Please design the top of a welded robot stand. The robot's base bolts down on it.

Datum: the swing axis, and the plane on which the base sits; x points forward.

- Below: four upright 150 mm square tubes with 10 mm walls and 15 mm corner radii, centred at x = 325 and -385, y = ±305. Level rails of the same tube join them at the top. You weld to all of these.
- Above: the base stands on four pads, 120 (along x) x 98 mm, at (±236, ±232). They must lie in one plane.
- Eight M20 screws at x = ±215 and ±265, y = ±250 reach 22 mm below the datum plane.
- Two 16 mm dowels at (240, 210) and (-240, -210).

An emergency stop tips the robot with about 23 kN m, which pulls up to 17 kN on a corner screw. Indoors, in a paint shop. 1,000 a year.

The plate has to tie the tubes together and still give four pads one flat plane. Welding will warp it, so flatness has to come afterwards.

I laser-cut it from 25 mm S235, which welds readily to the tubes. At 860 x 760 mm with 15 mm corners it ends flush with the tubes' outsides. It is set back 30 mm from the swing axis, as the tubes are.

After welding, only four seats are milled, 1.5 mm deep. Each is 128 x 106 mm, which leaves 4 mm round a pad. That saves facing the whole plate. The M20 holes are tapped right through and the dowel holes reamed at the same stage, so the heat can't shift them. All eight M20 holes lie over tubes, so drill and tap run on into the steel below. Six pass through a rail's 10 mm top wall. The two at x = 265 cut up to 5 mm into the wall of a front upright, on one side only, so the drill is fed slowly there.

Under a seat 23.5 mm of steel remains. The screws use 22 mm of it, which is 1.1 times their diameter and ample for 17 kN. The finished stand is painted as one piece, with the seats, threads and dowel holes masked.

The model, in build123d:

```python
"""Top plate. Its underside is z = 0, with the swing axis at x = y = 0; the plane on which the base sits is z = 23.5."""

import math
from collections import namedtuple
from build123d import *

Z = Vector(0, 0, 1)
STOCK = 3  # sets how far a facing cut reaches above its face
LEAD_IN = 0.5  # chamfer on seats, spigots and shaft ends
DRILL_POINT = 140
Thread = namedtuple("Thread", "pitch clearance head counterbore key")
METRIC = {3: Thread(0.5, 3.4, 5.5, 6.5, 2.5), 4: Thread(0.7, 4.5, 7, 8, 3), 5: Thread(0.8, 5.5, 8.5, 10, 4), 6: Thread(1, 6.6, 10, 11, 5),
          8: Thread(1.25, 9, 13, 15, 6), 10: Thread(1.5, 11, 16, 18, 8), 12: Thread(1.75, 13.5, 18, 20, 10), 16: Thread(2, 17.5, 24, 26, 14),
          20: Thread(2.5, 22, 30, 33, 17), 24: Thread(3, 26, 36, 40, 19)}
Flat = namedtuple("Flat", "name at width height over", defaults=(STOCK + 2,))  # a faced pad
Bore = namedtuple("Bore", "name at d depth fit spigot over", defaults=(0, False, 0, STOCK + 2))  # without a depth: a round face, left round a spigot
Drilled = namedtuple("Drilled", "name at spots d depth counterbore sunk reamed", defaults=(0, 0, False))
Tapped = namedtuple("Tapped", "name at spots d pitch depth")
Slot = namedtuple("Slot", "name at length width depth")  # along x, with round ends; its width is a fit
Keyseat = namedtuple("Keyseat", "name at key")


class Screws(namedtuple("Screws", "name at spots size length grip sunk", defaults=(0,))):
    """A screwed joint. at: the face between the two pieces; the heads bear grip above it, sunk below the outside."""

    @property
    def places(self):
        return [self.at * Pos(x, y, self.grip) for x, y in self.spots]

    @property
    def holes(self):
        thread, through = METRIC[self.size], self.grip + self.sunk
        return Drilled(self.name, self.at * Pos(0, 0, through), self.spots, thread.clearance, through + 1, thread.counterbore if self.sunk else 0, self.sunk)

    @property
    def tapped(self):
        pitch = METRIC[self.size].pitch
        return Tapped(self.name, self.at, self.spots, self.size, pitch, math.ceil(self.length - self.grip + 2 * pitch))


def up(distance):
    return Pos(0, 0, distance)


def corners(x, y):
    return [(x, y), (-x, y), (-x, -y), (x, -y)]


PEDESTAL_H = 730
BASE = up(PEDESTAL_H)  # the datum: where the swing axis meets the base's plane, above the floor
PEDESTAL_L, PEDESTAL_W, PEDESTAL_BACK = 860, 760, 30
TUBE_R = 15
TOP_T, TOP_STOCK = 25, 1.5  # the robot's four seats are faced after welding
TOP_PLATE = BASE * up(TOP_STOCK - TOP_T)


def dowel_holes(at, spots, d, depth):
    return Drilled("dowel hole", at, spots, d, depth, reamed=True)


BASE_FOOT_T = 32
BASE_WASHER_T = 3
BASE_SCREWS = Screws("Base screw", BASE, corners(265, 250) + corners(215, 250), 20, 55, BASE_FOOT_T - 2 + BASE_WASHER_T)
BASE_PADS, BASE_PAD = corners(236, 232), (120, 98)
BASE_DOWEL, BASE_DOWELS = (16, 40), corners(240, 210)[::2]
TOP_PLATE_SEATS = [Flat("robot seat", BASE * Pos(x, y), BASE_PAD[0] + 8, BASE_PAD[1] + 8) for x, y in BASE_PADS]
TOP_PLATE_HOLES = [BASE_SCREWS.tapped._replace(depth=TOP_T + 5), dowel_holes(BASE, BASE_DOWELS, BASE_DOWEL[0], TOP_T + 2)]


def outline(points, radius=0):
    """A polygon with rounded corners."""
    turn = sum(a[0] * b[1] - b[0] * a[1] for a, b in zip(points, [*points[1:], points[0]]))
    with BuildSketch() as sketch:
        Polygon(*(points if turn > 0 else points[::-1]), align=None)
        if radius:
            fillet(sketch.vertices(), radius)
    return sketch.sketch


def spun(points, radius=0, between=(-math.inf, math.inf)):
    """The profile of (radius, z) revolved, its corners between two heights rounded."""
    with BuildPart() as part:
        with BuildSketch(Plane.XZ) as profile:
            add(outline(points))
            if radius:
                fillet([v for v in profile.vertices() if v.X > 0 and between[0] < v.Y < between[1]], radius)
        revolve(axis=Axis.Z)
    return part.part


def point_of(d):
    """The height of a drill's point."""
    return d / 2 / math.tan(math.radians(DRILL_POINT / 2))


def cutter(cut):
    """The room that a machined feature takes out, at its own origin."""
    over = STOCK + 2
    if isinstance(cut, Flat):
        with BuildPart() as room:
            with BuildSketch():
                RectangleRounded(cut.width, cut.height, 10)
            extrude(amount=cut.over)
        return room.part
    if isinstance(cut, Keyseat):
        cut = Slot(cut.name, cut.at, cut.key.length, cut.key.width, cut.key.shaft_depth)
    if isinstance(cut, Slot):
        with BuildPart() as room:
            with BuildSketch(Plane.XY.offset(1)):
                SlotOverall(cut.length, cut.width)
            extrude(amount=-1 - cut.depth)
        return room.part
    r = cut.d / 2
    if isinstance(cut, Tapped):
        core, drilled = (cut.d - cut.pitch) / 2, cut.depth + 2 * cut.pitch
        return spun([(0, 1), (r, 1), (r, -cut.depth), (core, -cut.depth), (core, -drilled), (0, -drilled - point_of(2 * core))])
    if isinstance(cut, Drilled):
        mouth = [(cut.counterbore / 2, over), (cut.counterbore / 2, -cut.sunk), (r, -cut.sunk)] if cut.counterbore else [(r, 1)]
        return spun([(0, mouth[0][1]), *mouth, (r, -cut.depth), (0, -cut.depth - point_of(cut.d))])
    if cut.spigot:
        s = cut.spigot / 2
        return spun([(s, 0), (r, 0), (r, cut.over + 1), (s - LEAD_IN - 1, cut.over + 1), (s, cut.over - LEAD_IN)])
    mouth = [(r + LEAD_IN, 0.1), (r + LEAD_IN, 0), (r, -LEAD_IN)] if cut.fit else [(r, cut.over)]
    return spun([(0, mouth[0][1]), *mouth, (r, -cut.depth), (0, -cut.depth)])


def machine(cuts, place):
    """Takes the features out of the piece that is being built, which stands at place in the robot."""
    for kinds in ((Flat, Bore), (Drilled, Tapped, Slot, Keyseat)):
        rooms = [(cut, cutter(cut)) for cut in cuts if isinstance(cut, kinds)]
        if rooms:
            add([place.inverse() * cut.at * Pos(x, y) * room for cut, room in rooms for x, y in getattr(cut, "spots", [(0, 0)])], mode=Mode.SUBTRACT)


def top_plate_flat():
    with BuildSketch() as flat:
        with Locations((-PEDESTAL_BACK, 0)):
            RectangleRounded(PEDESTAL_L, PEDESTAL_W, TUBE_R)
    return flat.sketch


sketch = top_plate_flat()
thickness = TOP_T
cuts = TOP_PLATE_SEATS + TOP_PLATE_HOLES
place = TOP_PLATE

with BuildPart() as part:
    extrude(sketch, thickness, dir=Z)
    machine(cuts, place)

result = part.part
```
